We need a cover for the drive that swings a humanoid robot's right leg sideways. Datum: the centre of the hip's pitch output; forward, outward along the pitch axis, and up.

The drive lies fore and aft, 58 mm outward. It is 86 across, its front face is 37 forward, and its board and leads reach 36 behind. The bracket that holds it reaches 33 above and below the datum between 11 and 27 outward, and has a ring plate whose rear face is 37 forward. Two M3 threads in it face backward, 8 behind, 17.5 outward, 29.5 above and below.

The pelvis cover ends 10.7 outward, and this cover turns against it. The leg's own cap swings round it, 51 from the drive's axis and 45 behind the datum.

It goes on with the drive in place and wired, before the leg's cap. The drive gets warm and its air must get out. Knocks are the only load. 300 a year, indoors.

Since the drive is already in place, the cover has to slide on from behind. That is also a good way to pull it from a mould, so I make it a PC-ABS moulding with 2.4 mm walls and draw it along the drive's axis.

The barrel is closed at the back, 44 behind the datum, which leaves its inside 5 mm clear of the leads. It widens forward by about one degree to just under 100 across, inside the cap's 51 mm radius, and stops 0.3 short of the ring plate. A flat-sided neck runs in over the bracket and ends 11 to 12 outward, so at least 0.3 stays to the pelvis cover as the hip turns.

Two posts reach forward to the bracket's threads. The M3 heads sit deep in them, on floors 3 thick.

Four slanted slots, about 23 x 6, let warm air out of the upper outer flank. They face sideways, so a side core forms them.

The part in FreeCAD (millimetres):

```python
"""Right hip barrel. The origin is the centre of the pitch output, with X forward and Z up; outward is -Y, since the left one is drawn and then mirrored."""

import math
import FreeCAD as App
import Part
from FreeCAD import Vector

X, Y, Z = Vector(1, 0, 0), Vector(0, 1, 0), Vector(0, 0, 1)
HIP_REACH = 58
CLEAR = 3.4  # M3
COVER_WALL = 2.4
SEAM = 0.3
DRAFT = 0.8

CENTRE = Vector(0, HIP_REACH, 0)  # the roll axis
FACE = 37  # x of the roll module's output face
BASE = 11
TAIL = -8
BARREL = 50  # radius of the cover
REAR = -44
NECK = [(0, -41), (50, -44), (50, 44), (0, 41)]  # front view of the cover over the saddle
COVER_SCREW = (17.5, 29.5)
HIP_VENTS, HIP_VENT_Z, VENT = (-26, -9, 8, 25), 26, [(-11, -2.5, 2), (11, -2.5, 2), (11, 2.5, 2), (-11, 2.5, 2)]
BARREL_ROUND = 7  # of the barrel's rear edge
WELL_FLOOR = 3
WELL = 6.2


def outline(corners, u, v, at):
    """A wire through corners (u, v) or (u, v, radius)."""
    points = [at + u * c[0] + v * c[1] for c in corners]
    ends = []
    for k, corner in enumerate(corners):
        p = points[k]
        if len(corner) < 3 or not corner[2]:
            ends.append((p, p, p))
            continue
        a = (points[k - 1] - p).normalize()
        b = (points[(k + 1) % len(points)] - p).normalize()
        half = a.getAngle(b) / 2
        run = corner[2] / math.tan(half)
        middle = p + (a + b).normalize() * (corner[2] * (1 / math.sin(half) - 1))
        ends.append((p + a * run, middle, p + b * run))
    edges = []
    for k, (start, middle, end) in enumerate(ends):
        before = ends[k - 1][2]
        if (start - before).Length > 1e-6:
            edges.append(Part.LineSegment(before, start).toShape())
        if (end - start).Length > 1e-6:
            edges.append(Part.Arc(start, middle, end).toShape())
    return Part.Wire(edges)


def grown(corners, by):
    """The corners of an outline that lies so much further out."""
    points = [Vector(c[0], c[1], 0) for c in corners]
    hand = math.copysign(1, sum(a.cross(b).z for a, b in zip(points, points[1:] + points[:1])))
    out = []
    for k, (p, corner) in enumerate(zip(points, corners)):
        a = (p - points[k - 1]).normalize()
        b = (points[(k + 1) % len(points)] - p).normalize()
        q = p + (a + b).cross(Z) * (hand * by / (1 + a.dot(b)))
        radius = max(corner[2] + by * math.copysign(1, hand * a.cross(b).z), 0) if len(corner) > 2 else 0
        out.append((q.x, q.y, radius))
    return out


# across, up and the way of view
FRONT_VIEW, SIDE_VIEW, TOP_VIEW = (Y, Z, X), (X, Z, Y), (X, Y, Z)


def slab(view, corners, start, end, grow=0.0, draft=0.0):
    """An outline as seen in that view, drawn out from start to end; draft widens it on the way."""
    u, v, way = view
    near = outline(grown(corners, grow), u, v, way * start)
    if not draft:
        return Part.Face(near).extrude(way * (end - start))
    wider = grow + abs(end - start) * math.tan(math.radians(draft))
    far = outline(grown(corners, wider), u, v, way * end)
    return Part.makeLoft([near, far], True, True)


def cone(at, way, d, length):
    return Part.makeCone(d / 2, d / 2 + length * math.tan(math.radians(DRAFT)), length, at, way)


def drum(profile, at, wall=0.0):
    """A round body along X from its outline (radius, along[, corner radius]), or the room inside it."""
    closed = grown([(-wall, profile[0][1]), *profile, (-wall, profile[-1][1])], -wall)
    corners = [(max(round(c[0], 6), 0), c[1], c[2]) for c in closed]
    return Part.Face(outline(corners, Z, X, at)).revolve(at, X, 360)


def post(at, way):
    """Taken out of a cover's room, this leaves a post from a point out to the wall."""
    return cone(at, way, WELL + 3, 90)


def well(at, way):
    """A sunk screw hole down a post."""
    hole = Part.makeCylinder(CLEAR / 2, WELL_FLOOR + 2, at - way, way)
    return hole.fuse(cone(at + way * WELL_FLOOR, way, WELL, 90))


def vents(slant):
    vent = slab(TOP_VIEW, VENT, 0, 70, draft=2)
    turn = App.Rotation(X, -90) * App.Rotation(Z, slant)
    return [vent.transformed(App.Placement(Vector(x, HIP_REACH + 25, HIP_VENT_Z), turn).toMatrix()) for x in HIP_VENTS]


front = FACE - SEAM


def barrel(w):
    return drum([(BARREL - 1.5, REAR, BARREL_ROUND), (BARREL, front + 9 + w)], CENTRE, w)


def neck(w):
    rounded = [(REAR + 6, -45, 38), (70, -48), (70, 48), (REAR + 6, 45, 38)]
    across = slab(FRONT_VIEW, NECK, front + 5, -50, -w, -DRAFT)
    return across.common(slab(SIDE_VIEW, rounded, -10, 120, -w)).removeSplitter()


def make_left_hip_barrel():
    """Slides over the roll module from behind."""
    spots = [Vector(TAIL, COVER_SCREW[0], s * COVER_SCREW[1]) for s in (1, -1)]
    body = barrel(0).fuse(neck(0))
    room = barrel(COVER_WALL).fuse(neck(COVER_WALL)).cut([post(p, X * -1) for p in spots])
    region = slab(TOP_VIEW, [(-60, BASE), (front, BASE + 1), (front, 200), (-60, 200)], -150, 150)
    piece = body.common(region).cut(room)
    return piece.cut([well(p, X * -1) for p in spots] + vents(50))


part = make_left_hip_barrel()

result = part.mirror(Vector(0, 0, 0), Y)
Part.show(result)
```
